A small soil grab has a jaw that swings on a removable pin. The station's staff should be able to change the jaw in the field, with pliers at most.

Take the outer face of the jaw's lower ear as zero and count upward. The lower ear reaches to 8.5, the fixed block runs from 9 to 57.5, and the upper ear from 58 to 68. A washer 0.5 thick lies on top. All holes are drilled to 3.1 in printed plastic.

The jaw swings 35° and is driven by a gear. If a stone blocks it, about 150 N comes on the pin, half through each ear. Wet soil is always present. The pin must not wander out by itself. We need ten a year.

The holes fix the diameter: 3 mm bar, with 0.1 of play. The upper ear is the worse case. Its 75 N acts 5.5 mm from the block, and 75 × 5.5 / 2.65 = 156 MPa. Stainless 303 yields at about 240 or more, resists rust in wet soil and turns well.

Two E-clips hold the pin and come off with pliers. Their grooves are 2.3 in diameter and 0.65 wide. The inner edges lie at −0.2 and 68.6. The clips are 0.6 thick and can each shift outward by 0.05, which leaves 0.4 of end play over ears and washer.

The pin is 82.5 long, from −2.5 to 80. The nearly 11 mm above the upper clip is there to grip and pull. Both ends have 0.3 chamfers, so that they find the next hole. Drawn bar is already round and to size, so only the ends and grooves are turned, each close to the collet.

The part in CadQuery (millimetres):

```python
"""Near jaw pin. It slides through ears and block between two E-clips, and is pulled to change a jaw.
Z points up along the pin; z = 0 lies 22 above the lower ear's outer face, which is the brief's zero."""

import cadquery as cq

SEAT_LEAD = 0.3  # chamfer on both ends
PIN_D = 3
JAW_LOW, JAW_HIGH = (-22, -13.5), (36, 46)  # the two ears
JAW_PIN_TOP, CLIP_GROOVE_D, CLIP_GROOVE_W = 58, 2.3, 0.65  # grooves for DIN 6799 2.3
PIN_WASHER = (3.2, 7, 0.5)
JAW_PIN_Z = (JAW_LOW[0] - 2.5, JAW_PIN_TOP)
CLIP_GROOVES_Z = (JAW_LOW[0] - 0.2 - CLIP_GROOVE_W, JAW_HIGH[1] + PIN_WASHER[2] + 0.1)


pin = (
    cq.Workplane("XY", origin=(0, 0, JAW_PIN_Z[0]))
    .circle(PIN_D / 2)
    .extrude(JAW_PIN_Z[1] - JAW_PIN_Z[0])
    .edges("%CIRCLE")
    .chamfer(SEAT_LEAD)
)
for z in CLIP_GROOVES_Z:
    groove = (
        cq.Workplane("XY", origin=(0, 0, z))
        .circle(PIN_D)
        .circle(CLIP_GROOVE_D / 2)
        .extrude(CLIP_GROOVE_W)
    )
    pin = pin.cut(groove)

result = pin
```
